This is the back of a pump and electrics cabinet. A single folded sheet forms the floor, both ends and a sloping control panel; this part closes the rear and is joined to that sheet's edges.

Datum: the floor's underside at the control end.
- Outline: 540 mm long, 145 mm high. The control end rises 63 mm, then slopes at 45° to full height at 82 mm.
- The folded sheet's own top flanges cover 82 to 100 mm and 522 to 540 mm. Between them the lid needs a flat rim on this part, with M4 threads at 123, 307 and 491 mm, 10 mm in from the rear face.
- A mains switch needs a 22 x 30 mm opening centred at 103 mm, 107 mm up.
- Air inlet: at least 3000 mm², above the power supply, which is 51 mm high.
- The lid overhangs by 12 mm. Spills and wiping.
- 60 a year.

The wall joins a wet-wiped cabinet along its edges, so it should weld well and resist spills. Stainless 304, 1.2 mm thick, does both. The blank is laser-cut with all its openings, and one fold makes the lid's rim.

That rim is 18 mm deep and runs from 100.2 to 521.8 mm, just between the other sheet's flanges. Reliefs at its ends let it fold cleanly. Sheet this thin can't hold an M4 thread, so three 5.4 mm holes take pressed-in nuts.

Sixteen upright slots, 4 x 60 mm, give about 3800 mm² of inlet. They start 60 mm up, above the power supply, and end 25 mm below the top, under the lid's overhang. Narrow slots keep fingers and large drops out.

The outline's corners are rounded to 2.4 mm.

The part in CadQuery (millimetres):

```python
"""Rear wall, built about the middle of the cabinet floor's underside: the control end is at x = -270, the rear face at y = 190."""

import math
import cadquery as cq

CABINET_X, CABINET_Y, CABINET_Z, KNEE_Z, SLOPE = (-355, 185), (260, 640), (115, 260), 178, 45
SHELL_T, FLANGE_W = 1.2, 18
RIDGE_X = CABINET_X[0] + (CABINET_Z[1] - KNEE_Z) / math.tan(math.radians(SLOPE))
WALL_FLANGE_X = (RIDGE_X + FLANGE_W + 0.2, CABINET_X[1] - FLANGE_W - 0.2)
LID_SCREW_X = (-232, -48, 136)
LID_SCREW_IN = 10
SWITCH = (-252, 222)
SWITCH_CUT = (22, 30)
VENT_W = 4
VENT_PITCH = 8
VENTS, VENT_L, VENT_X, VENT_Z = 16, 60, -120, 205

HOME = cq.Vector(sum(CABINET_X) / 2, sum(CABINET_Y) / 2, CABINET_Z[0])
CABINET_HALF = ((CABINET_X[1] - CABINET_X[0]) / 2, (CABINET_Y[1] - CABINET_Y[0]) / 2)
CABINET_H, KNEE_H, RIDGE = CABINET_Z[1] - HOME.z, KNEE_Z - HOME.z, RIDGE_X - HOME.x

LID_SCREWS = [(x - HOME.x, CABINET_HALF[1] - LID_SCREW_IN) for x in LID_SCREW_X]
CLINCH = {3: (4.2, 6.3, 1.5), 4: (5.4, 7.9, 2), 6: (8.7, 11, 4)}  # shank, body and height of the hardened kind for stainless sheet

(x, y), (left, right), low = CABINET_HALF, [u - HOME.x for u in WALL_FLANGE_X], CABINET_H - 3 * SHELL_T
rear = cq.Workplane("XZ", origin=(0, y, 0))

# The end wall, with its top edge cut down for the flange and two bend reliefs
blank = (
    rear.polyline([(-x, 0), (x, 0), (x, CABINET_H), (RIDGE, CABINET_H), (-x, KNEE_H)])
    .close()
    .extrude(SHELL_T)
    .edges("|Y")
    .fillet(2 * SHELL_T)
    .copyWorkplane(rear)
    .moveTo((left + right) / 2, (low + CABINET_H) / 2)
    .rect(right - left + 2 * SHELL_T, CABINET_H - low)
    .cutBlind(SHELL_T)
)

# The top flange: inner bend radius SHELL_T
flange = (
    cq.Workplane("YZ", origin=(left, 0, 0))
    .polyline([
        (y, low),
        (y, CABINET_H),
        (y - FLANGE_W, CABINET_H),
        (y - FLANGE_W, CABINET_H - SHELL_T),
        (y - SHELL_T, CABINET_H - SHELL_T),
        (y - SHELL_T, low),
    ])
    .close()
    .extrude(right - left)
    .edges("|X and >Y and >Z")
    .fillet(2 * SHELL_T)
    .edges(cq.selectors.NearestToPointSelector(((left + right) / 2, y - SHELL_T, CABINET_H - SHELL_T)))
    .fillet(SHELL_T)
)

vents = (
    rear.center(VENT_X - HOME.x, VENT_Z - HOME.z)
    .rarray(VENT_PITCH, 1, VENTS, 1)
    .slot2D(VENT_L, VENT_W, 90)
    .extrude(SHELL_T)
)
switch = (
    rear.center(SWITCH[0] - HOME.x, SWITCH[1] - HOME.z)
    .rect(*SWITCH_CUT)
    .extrude(SHELL_T)
)
lid_holes = (
    cq.Workplane("XY", origin=(0, 0, CABINET_H))
    .pushPoints(LID_SCREWS)
    .circle(CLINCH[4][0] / 2)
    .extrude(-SHELL_T)
)

result = blank.union(flange).cut(vents).cut(switch).cut(lid_holes)
```
